Seven identical levers turn a robot's lift shafts into lifting motion: 3,500 a year. Each sits on a steel shaft of 34.9 mm diameter and carries a pin 70 mm from the shaft's axis. Six of the pins run in wrapped bushes, 18 mm outside and 15 mm long. The seventh has an 18 mm stub that is pressed in.

The levers swing 25° to each side of their middle position. The worst one takes 8 kN at the pin, square to the lever and 19 mm beside its middle plane; the others take 3.2 kN or less. Several levers share a shaft, each at its own place and angle, and these must not shift while the levers are being fixed for good. All pins on a shaft must end up parallel to its journals. The lift works indoors and gets no regular greasing.

The outline is a band round two circles, 27 mm in radius at the shaft and 17 mm at the pin. It follows the bending moment and is one laser cut from S355 plate, which also welds well to the shaft. The 15 mm thickness matches the bush.

With 8 kN, the lever bends most at the edge of the shaft's bore: 52.5 mm x 8 kN = 420 N m on a section 15 x 49.5 mm, about 69 MPa. The 19 mm offset twists it with 150 N m, which adds about 50 MPa of shear. The eye keeps 8 mm of steel round its 18 mm bore, so a straight pull gives 33 MPa.

A 6 mm hole runs through the back of the hub into the 35 mm bore. A dowel in it fixes place and angle on the shaft before welding. The pin's eye is drilled and reamed only after welding, measured from the journals, because heat would spoil its alignment. Both bores have a 0.5 mm lead-in.

The part in CadQuery (millimetres):

```python
"""Lever."""

import math
import cadquery as cq


def polar(radius, angle, centre=(0, 0)):
    return centre[0] + radius * math.cos(math.radians(angle)), centre[1] + radius * math.sin(math.radians(angle))


LEAD_IN = 0.5
DOWEL = 6
LEVER = 70
SHAFT_D = 35
LEVER_T, HUB_R, EYE_R, EYE_SEAT = 15, 27, 17, 18


def make_lever():
    tangent = math.degrees(math.acos((HUB_R - EYE_R) / LEVER))
    eye = (LEVER, 0)
    dowel = (
        cq.Workplane("YZ", origin=(-HUB_R, 0, LEVER_T / 2))
        .circle(DOWEL / 2)
        .extrude(HUB_R)
    )
    return (
        cq.Workplane("XY")
        .moveTo(*polar(HUB_R, -tangent))
        .lineTo(*polar(EYE_R, -tangent, eye))
        .threePointArc((LEVER + EYE_R, 0), polar(EYE_R, tangent, eye))
        .lineTo(*polar(HUB_R, tangent))
        .threePointArc((-HUB_R, 0), polar(HUB_R, -tangent))
        .close()
        .extrude(LEVER_T)
        .faces(">Z")
        .workplane(origin=(0, 0, 0))
        .moveTo(0, 0)
        .cskHole(SHAFT_D, SHAFT_D + 2 * LEAD_IN, 90)
        .moveTo(LEVER, 0)
        .cskHole(EYE_SEAT, EYE_SEAT + 2 * LEAD_IN, 90)
        .cut(dowel)
    )


result = make_lever()
```
